- Clamps the rubber boot of a push button onto a pool robot's sealed housing, for good.
- Housing: moulded in flame-retardant PC-ABS, with a round recess 21.25 mm across and 0.8 mm deep.
- Boot: a silicone flange, 16.8 mm across and 2.5 mm thick, lies on the recess's floor. Above the flange its body is 14.2 mm across and must move freely.
- The flange needs a squeeze of about a fifth to seal at 3 m depth.
- Thumbs press beside and on it; nothing may work loose.
- One per robot, 40,000 a year.

Screws would need bosses and more holes in a sealed housing. I weld the ring in ultrasonically instead, so it is made of the housing's own PC-ABS.

The ring is 21 mm across and drops into the recess with 0.25 mm of play, which centres it before the weld. Its foot lands on the recess's floor. The lip's underside is 2 mm above that floor, so the 2.5 mm flange is squeezed by 20% once the foot is down. The foot is also the face that melts, and 0.1 mm too deep already makes 24%. The welder must therefore stop by distance, when the ring's top stands 3 mm above the housing's face.

A plain flat foot, 1.45 mm wide, would give the weld nowhere to start and would hold poorly. The foot therefore has a pointed bead all round its middle, 0.4 mm high and 0.5 mm wide, which melts away in the weld. When the bead's tip touches the floor, the ring is already 0.4 mm down in the recess, so it stays centred. The melt is only 0.1 mm² in section and finds room in the gaps beside the foot.

The 18.1 mm bore leaves room for the rubber to spread. The lip is 1.8 mm thick and reaches in to 14.8 mm, which holds the flange and leaves 0.3 mm round the boot's body.

A small chamfer takes the edge off for the thumb. The profile is a plain turned shape, so a two-plate mould is enough.

CAD program (FreeCAD, mm):

```python
"""Boot ring."""

import FreeCAD as App
import Part
from FreeCAD import Vector

BOOT_FLANGE, BOOT_SQUEEZE = 2.5, 0.5
BOOT_RING_D = 21
BEAD_W, BEAD_H = 0.5, 0.4  # under the foot; it melts away in the weld


def turn(points):
    """Revolves a profile of (r, z) about z."""
    corners = [Vector(x, 0, z) for x, z in [*points, points[0]]]
    face = Part.Face(Part.makePolygon(corners))
    turned = face.revolve(Vector(0, 0, 0), Vector(0, 0, 1), 360)
    return Part.makeSolid(turned.Shells[0])


r, under = BOOT_RING_D / 2, BOOT_FLANGE - BOOT_SQUEEZE
middle = (9.05 + r) / 2
ring = turn([
    (9.05, 0),
    (middle - BEAD_W / 2, 0),
    (middle, -BEAD_H),
    (middle + BEAD_W / 2, 0),
    (r, 0),
    (r, under + 1.2),
    (r - 0.6, under + 1.8),
    (7.4, under + 1.8),
    (7.4, under),
    (9.05, under),
])

result = ring
Part.show(result)
```
